A tool-change arm gets its swing from this cam. The cam turns at 43 rpm on a 45 mm shaft with a 14 mm key, between shoulders 34 mm to either side of the arm's axis. That axis crosses the shaft's direction at right angles, 140 mm away. The arm's turret has six rollers of 20 mm, 60° apart, each reaching from 38 to 52 mm from the turret's axis.

At cam angle 0 the key and one roller point at each other. Seen from its front end the cam turns clockwise, and seen from above the turret turns anticlockwise: +65° from 8 to 52°, +180° from 122 to 238°, and −65° from 308 to 352°, all modified sine, at rest in between. The peak torque on the turret is 79 N m, where the cam is steepest. It runs in oil. 400 a year.

At 79 N m a roller needs about 79/0.045 = 1,760 N along its path. But at the steepest point the turret turns 2.73 times as fast as the cam, so the flank leans: per radian of the cam the roller moves 45 × 2.73 = 123 mm, and the cam under it 99 mm. Square to the flank it presses with 1,760 × √(99² + 123²)/99 = 2,800 N. On 13.5 mm of flank that is some 870 MPa of contact pressure, so the surface must be hard. I use 31CrMoV9, which nitrides hard at a temperature too low to warp the tracks much. The blank is turned, and the tracks are milled on five axes by sweeping the roller through the motion law.

The blank is 224 mm across and 68 mm long. Its waist curves round the turret at 38.5 mm radius, so the rollers engage almost over their full length.

The grooves are 20.1 mm wide. Away from the middle, that play is shifted to the outer flank, so neighbouring rollers bear on the rib between them. The groove floors are rounded against notch stress. Rings 22 mm deep are cut from both ends, leaving a 24 mm web and less mass to start and stop.

The part in CadQuery (millimetres):

```python
"""Globoidal cam. Its axis is y, with the front end toward -y; the turret's axis stands upright at x = 140."""

import math
import cadquery as cq


def sin(angle):
    return math.sin(math.radians(angle))


def cos(angle):
    return math.cos(math.radians(angle))


GRIP_ANGLE = 65
CENTRES = 140
ROOT_R = 0.5  # roots of the keyway
CAM_R, CAM_W, CAM_SEAT_D, THROAT_R, CAM_RECESS = 112, 68, 45, 38.5, (34, 68, 22)  # recess: hub, rim, depth
CAM_KEYWAY = (14, CAM_SEAT_D / 2 + 3.8)
CORE_R = 72  # between the recesses and the roots of the grooves
TURRET_ROLLER_D = 20
TURRET_ROLLER_R = (38, 52)
TRACK_PLAY = 0.05  # a side, of a roller in its groove
CROSSOVER = GRIP_ANGLE - 60  # within this angle of the globoidal cam's middle, a turret roller changes from one flank to the other
SWING_LAW = [(8, 52, GRIP_ANGLE), (122, 238, 180), (308, 352, -GRIP_ANGLE)]  # cam angle from, to; travel
UP = cq.Vector(0, 0, 1)


def cam_travel(law, angle):
    """Travel at a cam angle; each move is a modified sine."""
    turns, angle = divmod(angle, 360)
    total = 0
    for start, end, travel in law:
        t = min(max((angle - start) / (end - start), 0), 1)
        wave = 2 - 9 / 4 * sin(60 + 240 * t) if 1 / 8 < t < 7 / 8 else 4 * (t > 0.5) - sin(720 * t) / 4
        total += travel * (turns + (math.pi * t + wave) / (4 + math.pi))
    return total


def about_y(vector, angle):
    """Turns a vector about the cam's axis."""
    return cq.Vector(
        vector.x * cos(angle) + vector.z * sin(angle),
        vector.y,
        vector.z * cos(angle) - vector.x * sin(angle),
    )


def turned(outline):
    """Revolves an outline of (radius, height) about y."""
    return cq.Workplane("XY").polyline(outline).close().revolve(360, (0, 0, 0), (0, 1, 0))


def hub_keyway(width, top):
    """The room of a DIN 6885 keyway toward +x, with rounded roots."""
    return (
        cq.Workplane("XY")
        .box(top, CAM_W, width, centered=(False, True, True))
        .edges("|Y and >X")
        .fillet(ROOT_R)
    )


def roller_track(roller, start, end):
    """The room that one turret roller sweeps in the cam between two cam angles, over a round root.
    Away from the cam's middle all its play lies on the outer flank, so the rollers to either side grip the ribs between them."""
    half, mouth, root = TURRET_ROLLER_D / 2 + TRACK_PLAY, TURRET_ROLLER_R[0] - 4, TURRET_ROLLER_R[1]
    sections = []
    for angle in range(start, end + 1, 2):
        turn = 60 * roller + cam_travel(SWING_LAW, angle)
        rate = (cam_travel(SWING_LAW, angle + 0.01) - cam_travel(SWING_LAW, angle - 0.01)) / 0.02
        along, across = cq.Vector(-cos(turn), -sin(turn), 0), cq.Vector(sin(turn), -cos(turn), 0)
        outward = TRACK_PLAY * sin(90 * min(max(turn / CROSSOVER, -1), 1))

        def wall(radius, hand):
            normal = (across * (CENTRES - radius * cos(turn)) - UP * (radius * rate)).normalized()
            point = cq.Vector(CENTRES, 0, 0) + along * radius + normal * (hand * half + outward)
            return about_y(point, -angle)

        left, right = [[wall(r, hand) for r in (mouth, (mouth + root) / 2, root)[::hand]] for hand in (1, -1)]
        deeper = about_y(along, -angle) * (half * 4 / 3)
        sections.append(
            cq.Wire.assembleEdges(
                [
                    cq.Edge.makeSpline(left, parameters=[0, 1, 2]),
                    cq.Edge.makeBezier([left[2], left[2] + deeper, right[0] + deeper, right[0]]),
                    cq.Edge.makeSpline(right, parameters=[0, 1, 2]),
                    cq.Edge.makeLine(right[2], left[0]),
                ]
            )
        )
    return cq.Solid.makeLoft(sections)


def cam_core():
    """The hub and web, with bore, lead-ins, recesses and keyway."""
    side, seat, lead = CAM_W / 2, CAM_SEAT_D / 2, 0.5
    hub, rim, depth = CAM_RECESS
    web = side - depth
    core = turned(
        [
            (seat, -side + lead),
            (seat + lead, -side),
            (hub, -side),
            (hub, -web),
            (rim, -web),
            (rim, -side),
            (CORE_R, -side),
            (CORE_R, side),
            (rim, side),
            (rim, web),
            (hub, web),
            (hub, side),
            (seat + lead, side),
            (seat, side - lead),
        ]
    )
    return core.cut(hub_keyway(*CAM_KEYWAY))


def cam_rim():
    """The ring that carries the ribs, with its throat."""
    side, blunt = CAM_W / 2, 2  # blunts the ribs where they run out
    rim = turned(
        [
            (CORE_R, -side),
            (CAM_R - blunt, -side),
            (CAM_R, -side + blunt),
            (CAM_R, side - blunt),
            (CAM_R - blunt, side),
            (CORE_R, side),
        ]
    )
    throat = cq.Workplane("XY").moveTo(CENTRES, 0).circle(THROAT_R).revolve(360, (0, 0, 0), (0, 1, 0))
    return rim.cut(throat)


# The tracks lie clear of each other, so they are cut as one compound
tracks = cq.Compound.makeCompound(
    [
        roller_track(*track)
        for track in ((0, -210, 144), (1, -326, -156), (1, -28, 28), (-1, -180, 178), (-2, -160, -28))
    ]
)
cam = cam_rim().cut(tracks, clean=False).union(cam_core(), glue=True)

result = cam
```
